A toy robot's right forearm ends in a closed fist that carries nothing; this half faces the body and shows the fingers. It meets the outer half on a flat plane. The upper arm's tongue, 7.4 mm thick with a 7.4 mm bore, starts 0.2 mm outside that plane and swings through 70°. A friction ring fills the bore from 3.9 to 5.9 mm outside the plane. The outer half offers 5 mm bosses on the elbow axis and 21 mm below it, ending 2.9 and 2.6 mm outside the plane, and a 1.8 mm pin, 2.5 long, 43 mm below. A 20 N push at the fist, 54 mm from the elbow, loads the pivot with about 150 N, shared by both halves. No fastener may show on the outer side. We need 200,000 a year.

Fingers, thumb and pivot can all come from one tool, so this is an ABS moulding with 1.6 mm walls, pulled square to the joint plane, with a slide at the front for the thumb.

The elbow journal grows from this half. It is a 7.1 mm boss that crosses the plane and ends at 3.9 mm, where it forms one side of the ring's groove. The screw enters from this hidden side through a 4.8 mm well inside the boss. The boss is therefore a ring, and it stands free down to its root on the shell's floor, 5.4 mm behind the plane. There its section modulus is about 30 mm³, and a load 2 mm outside the plane has a lever of 7.4 mm. Half of the 150 N gives about 18 MPa, less than half of ABS's yield stress of about 40 MPa. The full 150 N would give 37 MPa, so this half can't carry the elbow alone: the socket and the screw must bring in the outer half.

The root of this boss has a 0.4 mm fillet, a third of the boss's 1.2 mm wall. In a sharp corner, where ABS cracks first, the stress would be about three times the 18 MPa, or 54 MPa, which is past yield. The fillet keeps it to about twice, or 36 MPa.

A second screw 21 mm below closes the shell. Both bosses have sockets 1 mm deep that centre the other half, and a hole near the fist takes its pin. The thumb stands 2.4 mm proud, and the finger lines are 0.6 mm deep.

The model, in CadQuery:

```python
"""Right forearm inner."""

import math
import cadquery as cq

WALL = 1.6
ROOT_R = WALL / 4  # root of the elbow's boss
RELIEF, LINE_W = 0.6, 0.8  # depth of panel lines and recesses; width of square lines
SKIN_DRAFT = 1.5
DRAFT = 0.6
LEAD_IN = 0.3
FAR = 40  # past any skin
CLEAR_D = 2.5
SOCKET_D, SOCKET_DEPTH = 5.15, 1
WELL_D, WELL_BOSS_D, WELL_FLOOR = 4.8, 7.1, 1.5
DOWEL_D, DOWEL_BOSS_D, DOWEL_L = 2, 3.8, 2.5
FOREARM_ROWS = ((-54, -10.3, 10.3, 5, 3.6), (-49.5, -12.7, 12.7, 9, 11), (-40, -13, 13, 11.5, 14.5), (-29, -13, 13, 11.5, 14.6), (-22, -12.5, 12.5, 10.3, 14.5), (-12, -11.5, 11.5, 7.4, 14.3), (3, -11.3, 11.3, 6.1, 14))
FIST_ROWS = ((-53.1, -9.8, 9.8, 12.3, 5), (-49.5, -11.9, 11.9, 14.3, 5), (-42, -12.2, 12.2, 14.6, 5), (-33.5, -12.2, 12.2, 10.5, 5), (-24, -10.2, 10.2, 7, 5))
FOREARM_FULL, FIST_FULL = 0.8, 0.92
FOREARM_TOP = ((-14, -5.6), (14, 1.4))  # the top face falls toward the front
ELBOW_DISC_R, ELBOW_DISC = 7.4, 7
WRIST_EDGE = ((0, -35), (11, -28.7))  # depth, height
FOREARM_LINE_Y, KNUCKLE_Y, FINGER_LINES = -12.8, -46, (-5.6, 0, 5.6)
THUMB = ((-1, -33.5, 0), (-1, -37.5, 0), (5, -36.6, 2), (12, -40.6, 2), (17, -39, 0), (17, -35, 0), (10.5, -27.5, 0))  # depth, height, radius
THUMB_PROUD, THUMB_END_X = 2.4, -6.6
CURL = ((5.3, -37.9), (2.3, -40.7), (7.5, -44.7))  # depth, height
FOREARM_SCREWS, FOREARM_DOWELS = ((0, 0, 3.9), (0, -21, 3.6)), ((0, -43),)  # the first is the elbow's pivot
SIDEWAYS = cq.Location((0, 0, 0), (0, 1, 0), 90)  # turns an outline (depth, height) to face along X


def around(r, degrees):
    return r * math.cos(math.radians(degrees)), r * math.sin(math.radians(degrees))


def tan(degrees):
    return math.tan(math.radians(degrees))


def steered(rows, steps=24):
    """Points of the smooth curve that the rows steer: it starts and ends on them, and rounds each corner between."""
    joints = [rows[0], *([(p + q) / 2 for p, q in zip(a, b)] for a, b in zip(rows[1:-2], rows[2:-1])), rows[-1]]
    spans = zip(joints, rows[1:-1], joints[1:])
    return [[(1 - t) ** 2 * p + 2 * t * (1 - t) * q + t * t * r for p, q, r in zip(*span)] for span in spans for t in (k / steps for k in range(steps))] + [rows[-1]]


def between(points, keys, at):
    """The point that belongs to the key at, on the straight line between its neighbours."""
    at = min(max(at, keys[0]), keys[-1])
    k = min(sum(key <= at for key in keys), len(keys) - 1)
    return [p + (q - p) * (at - keys[k - 1]) / (keys[k] - keys[k - 1]) for p, q in zip(points[k - 1], points[k])]


def evenly(profile, steps=24):
    """Rows at even steps along the profile: a loft through uneven sections bulges."""
    run = [0]
    for a, b in zip(profile, profile[1:]):
        run.append(run[-1] + math.dist(a, b))
    return [between(profile, run, run[-1] * k / steps) for k in range(steps + 1)]


def inset_row(profile, y, inset):
    """The row at height y of the skin that lies by inset inside the profile."""
    heights, touched = [row[0] for row in profile], []
    for across, along in (around(inset, angle) for angle in range(-90, 91, 5)):
        _, x0, *others = between(profile, heights, y + along)
        touched.append([size - across for size in (-x0, *others)])
    x0, *others = ((min if inset >= 0 else max)(sizes) for sizes in zip(*touched))
    return y, -x0, *others


def skin(rows, inset, full):
    """The inner half of a link as a solid on the seam, lofted along Y through rows (y, x0, x1, depth to -Z, depth to +Z).
    full: 0.55 gives an elliptic section, 1 a nearly square one."""
    profile = steered(rows)
    low, high = rows[0][0], rows[-1][0]
    lean, sections, wires = tan(SKIN_DRAFT), [], []
    for station in evenly(profile):
        way = 1 - 2 * (station[0] - low) / (high - low)  # both ends lean in, for draft
        y, x0, x1, depth, _ = inset_row(profile, station[0] + way * inset, inset) if inset else station
        rise = 6 * full * depth
        points = [(x0, 0), ((x0 + x1) / 2, depth), (x1, 0)]
        tangents = [(lean * rise, rise), (3 * full * (x1 - x0), 0), (lean * rise, -rise)]
        section = cq.Edge.makeSpline(
            [cq.Vector(x, y + way * lean * z, -z) for x, z in points],
            tangents=[cq.Vector(x, way * lean * z, -z) for x, z in tangents],
            parameters=[0, 0.5, 1],
            scale=False,
        )
        # each section closes 1 mm past the seam; only the skin itself is kept
        hem = [cq.Vector(x, y + way * lean * z, -z) for x, z in ((x1, 0), (x1 + lean, -1), (x0 - lean, -1), (x0, 0))]
        sections.append(section)
        wires.append(cq.Wire.assembleEdges([section, *(cq.Edge.makeLine(a, b) for a, b in zip(hem, hem[1:]))]))
    sheet = max(cq.Solid.makeLoft(wires).Faces(), key=lambda face: face.Area())
    outer = (sections[0], sections[-1])
    chords = [cq.Edge.makeLine(end.startPoint(), end.endPoint()) for end in outer]
    ends = [cq.Face.makeFromWires(cq.Wire.assembleEdges([end, chord])) for end, chord in zip(outer, chords)]
    rims = [edge for edge in sheet.Edges() if abs(edge.Center().z) < 1e-4]
    seam = cq.Face.makeFromWires(cq.Wire.assembleEdges([rims[0], chords[0], rims[1], chords[1]]))
    return cq.Solid.makeSolid(cq.Shell.makeShell([sheet, *ends, seam]))


def contour(corners, z=0, grow=0):
    """A wire at height z through corners (x, y, radius), moved outward by grow."""
    points = [cq.Vector(x, y, z) for x, y, _ in corners]
    hand = math.copysign(1, sum(a.cross(b).z for a, b in zip(points, points[1:] + points[:1])))
    runs = []
    for before, point, after, (_, _, r) in zip(points[-1:] + points, points, points[1:] + points[:1], corners):
        a, b = (point - before).normalized(), (after - point).normalized()
        point = point + cq.Vector(a.y + b.y, -a.x - b.x, 0) * (hand * grow / (1 + a.dot(b)))
        if r:
            r = max(r + grow * math.copysign(1, hand * a.cross(b).z), 0.2)
            half = a.getAngle(b) / 2
            runs.append((point - a * (r * math.tan(half)), point + (b - a).normalized() * (r * (1 / math.cos(half) - 1)), point + b * (r * math.tan(half))))
        else:
            runs.append((point,))
    edges = []
    for run, following in zip(runs, runs[1:] + runs[:1]):
        if len(run) > 1:
            edges.append(cq.Edge.makeThreePointArc(*run))
        edges.append(cq.Edge.makeLine(run[-1], following[0]))
    return cq.Wire.assembleEdges(edges)


def drafted(corners, z0, z1, grow=0, draft=DRAFT):
    """An outline drawn from z0 to z1; it narrows by the draft on the way, or widens if that is negative."""
    return cq.Solid.makeLoft([contour(corners, z0, grow), contour(corners, z1, grow - abs(z1 - z0) * tan(draft))], True)


def stroke(points, width):
    """The outline of a line of that width."""
    points = [cq.Vector(x, y, 0) for x, y in points]
    ways = [(b - a).normalized() for a, b in zip(points, points[1:])]
    shifts = [cq.Vector(a.y + b.y, -a.x - b.x, 0) * (width / 2 / (1 + a.dot(b))) for a, b in zip(ways[:1] + ways, ways + ways[-1:])]
    return [(p.x, p.y, 0) for p in [*(p + s for p, s in zip(points, shifts)), *[p - s for p, s in zip(points, shifts)][::-1]]]


def post(at, d, z0, z1, draft=DRAFT):
    """A round boss or hole that is d across at z0 and widens by the draft toward z1."""
    plane, length = cq.Plane((at[0], at[1], z0), (0.6, 0.8, 0), (0, 0, z1 - z0)), abs(z1 - z0)
    solid = cq.Solid.makeCone(d / 2, d / 2 + length * tan(draft), length) if draft else cq.Solid.makeCylinder(d / 2, length)
    return solid.moved(plane.location)


def lead_in(at, d, mouth, inward):
    """The chamfer at the mouth of a hole that is d across and runs from there along Z by the sign of inward."""
    return post(at, d - 0.2, mouth + inward * (LEAD_IN + 0.1), mouth - inward * 0.02, 45)


def disc(r, depth, inset=0, draft=1):
    """A round cover from the seam with a rounded rim at its face."""
    r, depth = r - inset, depth - inset
    return (
        cq.Workplane("XZ")
        .polyline([(0, 0), (r + depth * tan(draft), 0), (r, -depth), (0, -depth)])
        .close()
        .revolve(360, (0, 0, 0), (0, 1, 0))
        .faces("<Z")
        .edges()
        .fillet(max(1.2 - inset, 0.3))
    )


def relief(below, outline, start=1):
    """What lies over a sunk skin inside the outline: taken from a shell, it leaves panel lines and recesses."""
    return cq.Workplane(obj=drafted(outline, -start, -FAR, draft=-0.3)).cut(below)


def forearm_form(inset=0):
    (x0, y0), (x1, y1) = FOREARM_TOP
    top = drafted(((x0, y0, 0), (x1, y1, 0), (x1, 10, 0), (x0, 10, 0)), 1, -20, inset, -1)
    (d0, y0), (d1, y1) = WRIST_EDGE
    below = ((d0 - (d1 - d0), 2 * y0 - y1, 0), (2 * d1 - d0, 2 * y1 - y0, 0), (2 * d1 - d0, -70, 0), (d0 - (d1 - d0), -70, 0))
    return (
        cq.Workplane(obj=skin(FOREARM_ROWS, inset, FOREARM_FULL))
        .cut(top)
        .cut(drafted(below, -20, 20, inset, 0).moved(SIDEWAYS))
        .union(cq.Workplane(obj=skin(FIST_ROWS, inset, FIST_FULL)))
        .union(disc(ELBOW_DISC_R, ELBOW_DISC, inset))
    )


# the hollow of the half shell, less the bosses that stand in it
room = forearm_form(WALL)
for s in FOREARM_SCREWS:
    room = room.cut(post(s, WELL_BOSS_D, s[2], -FAR))
for at in FOREARM_DOWELS:
    room = room.cut(post(at, DOWEL_BOSS_D, 0, -FAR))

arm = forearm_form().cut(room)
arm = arm.cut(relief(skin(FOREARM_ROWS, RELIEF, FOREARM_FULL), stroke(((-15, FOREARM_LINE_Y), (15, FOREARM_LINE_Y)), LINE_W), -0.5))

# where the elbow's boss stands on the floor
root = cq.Vertex.makeVertex(WELL_BOSS_D / 2, 0, WALL - ELBOW_DISC)
arm = arm.edges().sort(lambda edge: edge.distance(root))[0].fillet(ROOT_R)

below = skin(FIST_ROWS, RELIEF, FIST_FULL)
for x in FINGER_LINES:
    arm = arm.cut(relief(below, stroke(((x, -58), (x, -37)), LINE_W)))
arm = arm.cut(relief(below, stroke(((-10, KNUCKLE_Y), (10, KNUCKLE_Y)), LINE_W), 9))
arm = arm.cut(cq.Workplane(obj=drafted(stroke(CURL, 1), -9, -20, draft=-DRAFT).moved(SIDEWAYS)).cut(below))

# the thumb
thumb = (
    cq.Workplane(obj=drafted(THUMB, THUMB_END_X, -20, draft=2).moved(SIDEWAYS))
    .intersect(cq.Workplane(obj=skin(FIST_ROWS, -THUMB_PROUD, FIST_FULL)))
    .cut(skin(FIST_ROWS, WALL / 2, FIST_FULL))
)
arm = arm.union(thumb)

# the ends of the bosses that reach into the other half
for s in FOREARM_SCREWS:
    arm = arm.union(cq.Workplane(obj=post(s, WELL_BOSS_D, s[2], 0)))

for at in FOREARM_DOWELS:
    arm = arm.cut(post(at, DOWEL_D, -DOWEL_L - 0.5, 0, 0)).cut(lead_in(at, DOWEL_D, 0, -1))

for s in FOREARM_SCREWS:
    tip, head = s[2] - SOCKET_DEPTH, s[2] - SOCKET_DEPTH - WELL_FLOOR
    arm = (
        arm.cut(post(s, SOCKET_D, tip, s[2], 0))
        .cut(lead_in(s, SOCKET_D, s[2], -1))
        .cut(post(s, CLEAR_D, head, tip, 0))
        .cut(post(s, WELL_D, head, -FAR))
    )

result = arm.mirror("XY")
```
